Connector panel that closes and earths the back of a steel case. Positions in mm from the case centre, seen from inside, x right, v up.
- Case: walls' outer faces x = ±100, floor's outer face v = -37, cover's underside v = 35.5. M3 threads at (±92, -2), (±92, 21), (12, -29).
- Mains inlet, from outside: body 27.1 x 31.6 at (-52, 13); M3 screws 20 to each side need threads.
- 15-pin D socket, from inside: shell at (-50, -21.1), 2.84 mm jack screws 33.3 apart.
- HV socket, from inside: at (46, 14), 16.4 over its bayonet pins; M3 screws on a 19 square.
- Interlock socket M12 at (-2, -14).
- M4 earth studs at (-18, 5), (26, -16), (55, -16).
- Cover switch: M3 screws at (25.1, 31.75) and (2.9, 21.45), the lower with a 9 mm washer under its head. Its plunger, at x = 7.7, must adjust by 0.8 up and down.
- 500 a year, indoors.

Everything here is a hole in a flat sheet, so I turret punch it from 1.5 mm DC01, deburr it and zinc plate it for earth contact. The blank is 200 x 72.5 mm and ends under the cover.

Each opening follows the way its connector goes in. The HV socket's hole is 17 mm, so the bayonet pins pass from inside. The D socket has a 28.8 x 11.4 mm opening with a 3.1 mm wide notch at each end for the jack screws. The inlet's cut-out is 27.5 x 32 mm, and its screw holes are 4.2 mm to take M3 clinch nuts.

The cover switch pivots on its upper screw in a 3.4 mm hole. The lower hole is 5.4 mm, which lets that screw move 1.2 mm each way. Over the 24.5 mm between screws and 17.4 mm to the plunger, that gives 0.85 mm. The upper hole leaves only 2 mm to the panel's edge.

The model, in OpenSCAD:

```openscad
// Rear panel.

$fn = 96;

CLEAR_3 = 3.4;  // clearance holes
CLEAR_4 = 4.5;
CLINCH_HOLE_3 = 4.2;
BOARD_T = 1.6;
CORNERS = [[-1, -1], [1, -1], [1, 1], [-1, 1]];
CASE_W = 200;
CASE_H = 74;
SHEET = 1.5;
HOLE_INSET = 8;
FOOT_H = 15;
MID = FOOT_H + CASE_H / 2;
TRAY_H = CASE_H - SHEET;
FLANGE_X = CASE_W / 2 - HOLE_INSET;
WALL_FIXINGS = [for (side = [-1, 1], v = [-2, 21]) [side * FLANGE_X, v]];
CONTROL_PILLAR = 8;
CONTROL_X = -50;
CONTROL_Z = FOOT_H + CONTROL_PILLAR;
INLET_AT = [-52, 13];
INLET_CUT = [27.5, 32];
INLET_SPAN = 40;
INLET_SCREWS = [for (side = [-1, 1]) INLET_AT + [side * INLET_SPAN / 2, 0]];
REMOTE_RISE = 6.3;
REMOTE_CUT = [28.8, 11.4];
REMOTE_SPAN = 33.3;
JACK_SLOT = 3.1;
REMOTE_AT = [CONTROL_X, CONTROL_Z + BOARD_T + REMOTE_RISE - MID];
SOCKET_AT = [46, 14];
SOCKET_HOLE = 17;
SOCKET_SPAN = 19;
SOCKET_SCREWS = [for (c = CORNERS) SOCKET_AT + c * SOCKET_SPAN / 2];
INTERLOCK_AT = [-2, -14];
INTERLOCK_HOLE = 12.2;
PLUNGER_V = 8.9;
TRIP_HOLES = [[-11.1, 5.15], [11.1, -5.15]];
TRIP_AT = [14, CASE_H / 2 - SHEET - PLUNGER_V];
TRIP_SCREWS = [for (h = TRIP_HOLES) TRIP_AT + [-h[0], h[1]]];
TRIP_SETTING_HOLE = 5.4;  // the switch swings on its upper screw, to set the plunger by 0.85 each way
EARTHS = [[-18, 5], [26, -16], [55, -16]];
REAR_SCREWS = concat(WALL_FIXINGS, [[12, HOLE_INSET - CASE_H / 2]]);
REAR_HOLES = [  // diameter, places
    [CLEAR_3, concat(REAR_SCREWS, SOCKET_SCREWS, [TRIP_SCREWS[0]])],
    [CLINCH_HOLE_3, INLET_SCREWS],
    [CLEAR_4, EARTHS],
    [TRIP_SETTING_HOLE, [TRIP_SCREWS[1]]],
    [INTERLOCK_HOLE, [INTERLOCK_AT]],
    [SOCKET_HOLE, [SOCKET_AT]]
];
REAR_CUTS = [[INLET_AT, INLET_CUT], [REMOTE_AT, REMOTE_CUT]];  // centre, size

module windows(cuts) {
    for (cut = cuts)
        translate(cut[0])
            square(cut[1], center = true);
}

module slot(span, height) {
    hull()
        for (side = [-1, 1])
            translate([side * span / 2, 0])
                circle(d = height);
}

module holes(sets) {
    for (set = sets, at = set[1])
        translate(at)
            circle(d = set[0]);
}

module panel() {
    linear_extrude(SHEET)
        difference() {
            translate([0, -SHEET / 2])
                square([CASE_W, TRAY_H], center = true);
            windows(REAR_CUTS);
            translate(REMOTE_AT)
                slot(REMOTE_SPAN, JACK_SLOT);
            holes(REAR_HOLES);
        }
}

panel();
```
